A robot's upper arm carries a cable hose in a holder that wraps half round it. This part closes the other half and clamps the holder in place. The arm has a round seat for it, 83 mm in diameter and 54 long, painted but left as cast, so its size wanders by some tenths of a millimetre.

Take the arm's axis as datum, with the parting plane through it. The holder's four ears end 1.5 mm short of that plane. They have 3.2 mm pilot holes for 4 mm thread-forming screws, 50 mm to either side of the axis and 17 mm either way along it from the seat's middle. The hose slides in the holder, so only its friction pulls along the arm. People see and touch it in a treatment room. It takes 200 a year.

At 200 a year a mould for one strap doesn't pay, so it is laser sintered in PA12, which also bends enough to hug an uneven casting.

The strap stops 1.5 mm short of the parting plane, like the holder, so a 3 mm slit stays between them. The screws close that slit to take up the casting's tolerance, and the clamp grips instead of bottoming out.

It is 50 mm long and stays inside the 54 mm seat. The wall is 3.5 mm at two rims, each 4 mm wide, and 2 mm between them, which saves powder and lets the middle flex.

Four ears, 10 mm thick, have 4.5 mm clearance holes. With 22 mm screws, 10 mm of ear and 3 of slit leave 9 mm to form threads in the holder, over two diameters.

The ears run through the wall to the bore, which joins them to it over their full thickness. If they began 43 mm from the axis, they would be poorly rooted: the thin wall's outside has a radius of 43.5 mm, so over 10 of their 12 mm of length they would join it only on the 5 mm nearest the slit, and above that a gap would open to 1 mm.

Hands meet the strap and the arm moves, so square edges could scrape the skin. The outer edges of ears and rims have a 1 mm radius, on the ears at the slit too. The wall's own edges at the slit stay square; they lie 12 mm or more behind the ears' ends.

The model, in build123d:

```python
"""Upper hose strap."""

from dataclasses import dataclass
from build123d import *

EDGE = 0.5  # lead-in on turned and bored edges
PITCH = {2: 0.4, 2.5: 0.45, 3: 0.5, 4: 0.7, 5: 0.8, 6: 1, 8: 1.25}
CLEAR = {2.5: 2.9, 3: 3.4, 4: 4.5, 5: 5.5, 6: 6.6, 8: 9}
UPPER_LAND = (220, 75, 83, 54)  # seat of the hose clamp: along, middle, diameter, length
HOSE = 32
CLAMP_WALL = 3.5
CLAMP_GAP = 3
CLAMP_EAR = 10
CLAMP_PILOT = 3.2
CLAMP_RIM = (4, 1.5)  # the two rims of the wide clamp: width, height
CLAMP_ROUND = 1  # radius on the outer edges of ears and rims, which hands meet
LOW, HIGH = (Align.CENTER, Align.CENTER, Align.MIN), (Align.CENTER, Align.CENTER, Align.MAX)


def corners(width, depth, x=0, y=0):
    return [(x + i * width / 2, y + k * depth / 2) for i, k in ((-1, -1), (1, -1), (1, 1), (-1, 1))]


def profile(z, outside, inside, edge=EDGE):
    """Half section (r, z) of a round piece that starts at z. Each step is (diameter, where it ends). Outer corners are broken."""
    sides = []
    for steps in (outside, inside):
        starts = [z] + [end for _, end in steps]
        sides.append([p for (d, end), start in zip(steps, starts) for p in ((d / 2, start), (d / 2, end))])
    sharp, points = [Vector(p) for p in sides[0] + sides[1][::-1]], []
    for k, here in enumerate(sharp):
        back, on = sharp[k - 1] - here, sharp[(k + 1) % len(sharp)] - here
        size = min(edge, round(0.3 * min(back.length, on.length), 1))
        broken = size >= 0.15 and on.cross(back).Z > 0 and here.X > 0
        points += [here + back.normalized() * size, here + on.normalized() * size] if broken else [here]
    return [(round(p.X, 3), round(p.Y, 3)) for p in points]


def section(points, plane=Plane.XZ):
    with BuildSketch(plane) as sketch:
        with BuildLine():
            Polyline(*points, close=True)
        make_face()
    return sketch.sketch


def turned(points, *holes):
    with BuildPart() as piece:
        revolve(section(points), axis=Axis.Z)
        drill(*holes)
    return piece.part


def ring(outside, inside, z, end, edge=0):
    return turned(profile(z, [(outside, end)], [(inside, end)], edge))


@dataclass
class Holes:
    """Like holes along z. A negative depth runs toward -z. kind: drill, ream, blind ream, tap, blind tap or counterbore. fine: a thread's pitch, if not coarse."""

    spots: list
    d: float
    z: float
    depth: float
    kind: str = "drill"
    fine: float = 0

    @property
    def pitch(self):
        return self.fine or PITCH[self.d] if "tap" in self.kind else 0


def drill(*groups, at=Location()):
    """Cuts the holes out of the piece that is being built; a blind thread or reamed hole has its drill's run-out."""
    for group in groups:
        with Locations(*[at * Pos(x, y, group.z) for x, y in group.spots]):
            align = LOW if group.depth > 0 else HIGH
            Cylinder(group.d / 2, abs(group.depth), align=align, mode=Mode.SUBTRACT)
            if group.kind == "blind tap":
                Cylinder((group.d - group.pitch) / 2, abs(group.depth) + 2 * group.pitch, align=align, mode=Mode.SUBTRACT)
            if group.kind == "blind ream":
                Cylinder(round(group.d - 0.2, 1) / 2, abs(group.depth) + 1, align=align, mode=Mode.SUBTRACT)


def clamp_spots(diameter, length):
    return sorted(set(corners(diameter + 2 * CLAMP_WALL + CLAMP_EAR, length - 20 if length > 40 else 0)))


def clamp_bar(diameter):
    """Two ears in one bar, with its top at z = 0. The bore parts them, so that they root in the full wall."""
    with BuildPart() as bar:
        # The split takes the lowest 0.05, so that it doesn't run tangent to the rounding
        Box(diameter + 2 * CLAMP_WALL + 2 * CLAMP_EAR + 4, 12, CLAMP_EAR + 0.05, align=HIGH)
        fillet(bar.edges(), CLAMP_ROUND)
    return bar.part


def clamp_half(diameter, length, eye=0):
    """Half a hose clamp: the link lies along y, the slit on z = 0. The screws form their threads in the half with the eye."""
    r, ear = diameter / 2 + CLAMP_WALL, CLAMP_GAP / 2
    with BuildPart() as half:
        Cylinder(r, length - 4, rotation=(90, 0, 0))
        if length > 40:
            waist = length / 2 - 2 - CLAMP_RIM[0]
            add(Rot(90, 0, 0) * ring(2 * r + 2, 2 * (r - CLAMP_RIM[1]), -waist, waist), mode=Mode.SUBTRACT)
        fillet(half.edges().filter_by(GeomType.CIRCLE).group_by(SortBy.RADIUS)[-1], CLAMP_ROUND)
        for y in sorted({y for _, y in clamp_spots(diameter, length)}):
            add(Pos(0, y, ear + CLAMP_EAR) * clamp_bar(diameter))
        if eye:
            Box(16, length - 10, eye, align=LOW)
            with Locations((0, 0, eye)):
                Cylinder(HOSE / 2 + 4.5, length - 4, rotation=(90, 0, 0))
                Cylinder(HOSE / 2 + 1, length, rotation=(90, 0, 0), mode=Mode.SUBTRACT)
                Cylinder(HOSE / 2 + 5, length - 20, rotation=(90, 0, 0), arc_size=180, align=(Align.CENTER, Align.MIN, Align.CENTER), mode=Mode.SUBTRACT)
        Cylinder(diameter / 2, length, rotation=(90, 0, 0), mode=Mode.SUBTRACT)
        split(bisect_by=Plane.XY.offset(ear))
        drill(Holes(clamp_spots(diameter, length), CLAMP_PILOT if eye else CLEAR[4], ear, CLAMP_EAR))
    return half.part


result = clamp_half(*UPPER_LAND[2:])
```
